Each free wheel of a pool robot hangs in a fork that the owner can set straight or 15 degrees to either side. Heights are from the underside of the tray's roof, which is 2.5 mm thick. Above it a bearing bore, 15.8 mm wide narrowing to 15.4, ends at +19.5 mm; a knob with a 9.2 x 6.2 x 1.5 mm pocket sits on top, held by a 2.9 mm thread-forming screw. On an 18 mm radius the roof has three 3 mm detent holes, 15 degrees apart, the middle one in line with the wheel when it is set straight, and opposite them a 4.2 mm wide curved slot for a stop. The wheel is 49 mm across with a 14 mm hub, its axle at -33 mm. The axle pin is 7 mm thick, with a 6 mm neck at its snap end and 21 mm between its shoulders. The wheel well is 62 mm across. Set down full of water, the robot can put 70 N on one wheel. 120,000 a year, for pool water.

This piece is bearing, spring and bracket at once, which points to acetal: it slides wet and bends repeatedly. It is injection moulded, with one slide for both axle holes.

A 42 mm crown spreads the wheel's load under the roof. The cheeks are about 3 mm thick and leave 0.4 mm beside the hub at axle height; a tapering rib stiffens each. The far hole is 6.1 mm, for the pin's neck. Its 2.2 mm of length bears 35 N / (6 x 2.2 mm) = 2.7 MPa.

The detent is a tongue cut into the crown, 6 mm wide and 1.4 mm thick, with a 0.75 mm pip 10 mm from its root. Pressed flat it strains by 1.5 x 1.4 x 0.75 / 10² = 1.6%. A 4 mm peg opposite runs in the slot and ends the swing.

The 15 mm stem is cored to a wall of about 2 mm round a central screw post, and a 9 x 6 mm key turns with the knob.

The part in CadQuery (millimetres):

```python
"""Fork. z = 0 is the floor under the wheel; the underside of the tray's roof is at DECK_Z."""

import math
import cadquery as cq

WALL = 2.5
PIN_DRAFT = 0.55  # degrees: on core pins and long faces
PILOT_D = 2.3
BOSS_D = 6.5
DECK_Z = 57.5
WHEEL_R = 24.5
AXLE_D = 7
AXLE_NECK_D = 6
CHEEK_IN, CHEEK_T, CHEEK_R = 7.4, 3, 11.5
CROWN_R, STEM_D, STEM_Z = 21, 15, 77
TRIM_R = 18
KEY_L, KEY_W, KEY_H = 9, 6, 1.5


def lean(height, angle=PIN_DRAFT):
    return abs(height) * math.tan(math.radians(angle))


def oblong(x0, x1, y0, y1, radius, z):
    """A rectangular wire with round corners, at height z."""
    return (
        cq.Workplane("XY", origin=(0, 0, z))
        .moveTo(x0 + radius, y0)
        .lineTo(x1 - radius, y0)
        .tangentArcPoint((radius, radius))
        .lineTo(x1, y1 - radius)
        .tangentArcPoint((-radius, radius))
        .lineTo(x0 + radius, y1)
        .tangentArcPoint((-radius, -radius))
        .lineTo(x0, y0 + radius)
        .tangentArcPoint((radius, -radius))
        .wire()
        .val()
    )


def turn(*corners, x=0):
    """A half section (radius, height) revolved about the vertical through (x, 0)."""
    return (
        cq.Workplane("XZ", origin=(x, 0, 0))
        .polyline(corners)
        .close()
        .revolve(360, (0, 0, 0), (0, 1, 0))
    )


def pilot(mouth, end, d=PILOT_D, lead=0.4):
    """The cored hole for a thread-forming screw, to size in the middle of the thread."""
    tip = d / 2 - lean(abs(end - mouth) - 4)
    r = tip + lean(end - mouth)
    return turn((0, mouth), (r + lead, mouth), (r, mouth - lead), (tip, end), (0, end))


def axle_way(out=CROWN_R):
    """The holes in a fork's cheeks: the near one has a lead-in, and the far one takes the pin's neck."""
    r, neck, face = AXLE_D / 2 + 0.1, AXLE_NECK_D / 2 + 0.05, CHEEK_IN + CHEEK_T
    return (
        cq.Workplane("XY", origin=(0, 0, WHEEL_R))
        .polyline([
            (0, face + 0.5),
            (neck, face + 0.5),
            (neck, CHEEK_IN + 0.8),
            (r, CHEEK_IN - 0.2),
            (r, -face + 0.5),
            (r + 0.6, -face - 0.1),
            (r + 0.6, -out),
            (0, -out),
        ])
        .close()
        .revolve(360, (0, 0, 0), (0, 1, 0))
    )


crown_z = DECK_Z - WALL
fork = turn(
    (0, crown_z),
    (CROWN_R - 0.1, crown_z),
    (CROWN_R, DECK_Z),
    (STEM_D / 2 + 0.2, DECK_Z),
    (STEM_D / 2, STEM_Z - 0.3),
    (STEM_D / 2 - 0.5, STEM_Z + 0.2),
    (0, STEM_Z + 0.2),
)

# a cheek, thicker towards the crown
tip_z = WHEEL_R - CHEEK_R - 1
tip_grow = -0.15
root_grow = tip_grow + lean(crown_z - tip_z)
cheek = (
    cq.Workplane("YZ")
    .polyline([
        (CHEEK_IN - tip_grow, tip_z),
        (CHEEK_IN + CHEEK_T + tip_grow, tip_z),
        (CHEEK_IN + CHEEK_T + root_grow, crown_z),
        (CHEEK_IN - root_grow, crown_z),
    ])
    .close()
    .extrude(CROWN_R, both=True)
)

# its sides are tangent to a circle round the axle and a larger one above the crown
top_z, top_r = crown_z + 10, CHEEK_R + 2.5
slope = (top_r - CHEEK_R) / (top_z - WHEEL_R)
across = math.sqrt(1 - slope**2)
profile = (
    cq.Workplane("XZ")
    .moveTo(-CHEEK_R * across, WHEEL_R - CHEEK_R * slope)
    .threePointArc((0, WHEEL_R - CHEEK_R), (CHEEK_R * across, WHEEL_R - CHEEK_R * slope))
    .lineTo(top_r * across, top_z - top_r * slope)
    .lineTo(-top_r * across, top_z - top_r * slope)
    .close()
    .extrude(CROWN_R, both=True)
)
cheek = cheek.intersect(profile)

# a rib down each cheek
rib = cq.Solid.makeLoft(
    [
        oblong(-w, w, CHEEK_IN + 1, CHEEK_IN + CHEEK_T + h, 0.5, z)
        for z, w, h in ((crown_z, 1.3, 5), (WHEEL_R + 9, 1, 1))
    ],
    True,
)
cheek = cheek.union(cq.Workplane(obj=rib))
fork = fork.union(cheek).union(cheek.mirror("XZ"))
fork = fork.cut(axle_way())

# cored stem with a key for the knob
fork = fork.cut(turn(
    (STEM_D / 2 - 1.9, crown_z),
    (STEM_D / 2 - 2.1, STEM_Z - 2),
    (BOSS_D / 2 - 0.2, STEM_Z - 2),
    (BOSS_D / 2 - 0.3, STEM_Z - 9),
    (0, STEM_Z - 9),
    (0, crown_z),
))
key = (
    cq.Workplane("XY", origin=(0, 0, STEM_Z))
    .box(KEY_L, KEY_W, 0.2 + KEY_H, centered=(True, True, False))
    .edges("|Z")
    .fillet(1)
)
fork = fork.union(key).cut(pilot(STEM_Z + 0.2 + KEY_H, STEM_Z - 9))

# stop peg, and a springy tongue with the detent's pip
fork = fork.union(turn(
    (0, DECK_Z), (2, DECK_Z), (2, DECK_Z + 2), (1.5, DECK_Z + 2.5), (0, DECK_Z + 2.5),
    x=-TRIM_R,
))
tongue_x = STEM_D / 2 + 0.5
tongue_l = CROWN_R + 1 - tongue_x
slits = (
    cq.Workplane("XY", origin=(0, 0, crown_z))
    .pushPoints([(tongue_x, -3.75), (tongue_x, 3.75)])
    .box(tongue_l, 1.5, WALL, centered=(False, True, False))
)
relief = (
    cq.Workplane("XY", origin=(tongue_x, 0, crown_z))
    .box(tongue_l, 6, WALL - 1.4, centered=(False, True, False))
)
fork = fork.cut(slits).cut(relief)
fork = fork.union(turn(
    (0, DECK_Z), (1.45, DECK_Z), (0.6, DECK_Z + 0.75), (0, DECK_Z + 0.75),
    x=TRIM_R,
))

result = fork
```
